Two hand-turned shafts adjust the torch of a cutting carriage. Each needs a removable closure at its top that also holds the shaft endwise. Heights are from the seat's face.

- Seat: flat, 25 mm wide, with an M18 x 1 thread at least 6.5 mm deep.
- Shaft: 7.96 mm diameter, rising through the closure. Below, it has a shoulder of 11 or 12 mm diameter, whose top is 2 to 2.3 mm under the face.
- A knob is pinned to the shaft with its underside 8.2 mm above the face.
- On one shaft a nut climbs toward the face and must be stopped 5 mm under it.
- Thrust: 100 N either way, while turning by hand, with little oil.
- It must come off with a spanner. 1,000 pieces a year.

The closure works as a thrust bearing, so I make it of C360 brass, which runs well on a steel shaft and turns cleanly from hexagon bar.

The shaft is trapped from both sides. A 12.5 mm recess takes its shoulder, with a roof 2 mm under the face. The top stands 8 mm above the face and leaves a gap of 0.2 mm under the knob. The 100 N on the smaller shoulder's ring of 11 by 8 mm is 100 / 45 = 2.2 MPa.

The thread reaches 5 mm down, where its end stops the rising nut. A groove under the collar lets the cap screw fully home. The hexagon is 20.6 mm across flats, so even its corners stay within the 25 mm seat. The bore is reamed to 8 mm.

The model, in CadQuery:

```python
"""Hexagon cap."""

from math import cos, radians, tan
import cadquery as cq

CAP_HEIGHT = 8
CAP_FLATS = 20.637

# a hexagon, whose corners are chamfered at 30 degrees
rise = 0.09 * CAP_FLATS * tan(radians(30))

# the turned profile, as (diameter, z) points
HEX_CAP = [
    (18 - 2 * 0.6, -5),
    (18, -5 + 0.6),
    (18, -1.5),
    (16.4, -1.5),
    (16.4, 0),
    (20.4, 0),
    (20.4, 1.5),
    (1.16 * CAP_FLATS, 1.5 + rise),
    (1.16 * CAP_FLATS, CAP_HEIGHT - rise),
    (0.98 * CAP_FLATS, CAP_HEIGHT),
]

hexagon = (
    cq.Workplane("XY", origin=(0, 0, -5))
    .polygon(6, CAP_FLATS / cos(radians(30)))
    .extrude(CAP_HEIGHT + 5)
)

result = (
    cq.Workplane("XZ")
    .polyline([(0, -5), *[(d / 2, z) for d, z in HEX_CAP], (0, CAP_HEIGHT)])
    .close()
    .revolve(360, (0, 0, 0), (0, 1, 0))
    .intersect(hexagon)
    .faces("<Z")
    .workplane(origin=(0, 0, -5))
    .cboreHole(8, 12.5, 3)
)
```
